A suction gripper lifts wood panels with two rows of twelve sprung cups. Your part is the bar that carries one row.

Measured from mid-length, cups stand at 125, 375, 625, 875, 1,050 and 1,275 mm to each side, their axes 42 mm beside the bar's axis. Each hangs in a holder 54 mm long and 40 mm high, which has a 7.8 mm wide locating tongue and one M6 screw, 18 mm along from the cup. The bar itself hangs from two brackets, 705 mm either side of the middle, each with two M6 screws 64 mm apart on the bar's top.

One row takes up to 350 N while lifting. The cups' springs give 20 mm. Customers will want to move cups later without drilling. The bar is accelerated all day, so keep it light. Length up to 2.7 m; 240 a year.

Cups that can be moved without drilling call for a continuous slot, so this is a length of slotted profile, extruded in 6063-T6 and sawn. It is 40 x 40 mm, which matches the holders' height. The 8 mm slots accept their tongues and sliding M6 nuts: one side slot carries the cups, the top slot the brackets. No hole has to be machined.

The length is 2,610 mm. The last holder ends at 1,275 + 27 = 1,302 mm from the middle, and the bar at 1,305.

The ends overhang the brackets by 570 mm to the last cup. Even with the whole 350 N on that cup, and brackets that let the bar tilt, its end bends 350 x 570² x (1,410 + 570) / (3 x 69,000 x 133,000) = about 8 mm, which the 20 mm of spring travel absorbs. Steel would be stiffer but heavier, and the drives would pay for it on every stroke.

CAD program (CadQuery, mm):

```python
"""Cup bar, along z from one end: its mid-length is at z = 1305, and y is up."""

import cadquery as cq

PROFILE, PORT, SLOT_LIP = 40, 6.8, 3.5
SLOT = [(4.1, 0), (4.1, SLOT_LIP), (10.5, SLOT_LIP), (10.5, 6.5), (5, 12)]  # half width, depth
BAR_HALF = 1305

length = 2 * BAR_HALF
half = PROFILE / 2

outline = [*SLOT, *[(-w, depth) for w, depth in SLOT[::-1]]]
slot = (
    cq.Workplane("XY")
    .polyline([(w, half - depth) for w, depth in outline])
    .close()
    .extrude(length)
)

part = (
    cq.Workplane("XY")
    .rect(PROFILE, PROFILE)
    .extrude(length)
    .edges("|Z")
    .fillet(3)
    .faces(">Z")
    .workplane(origin=(0, 0, length))
    .hole(PORT)
)
for angle in (0, 90, 180, 270):
    part = part.cut(slot.rotate((0, 0, 0), (0, 0, 1), angle))

result = part
```
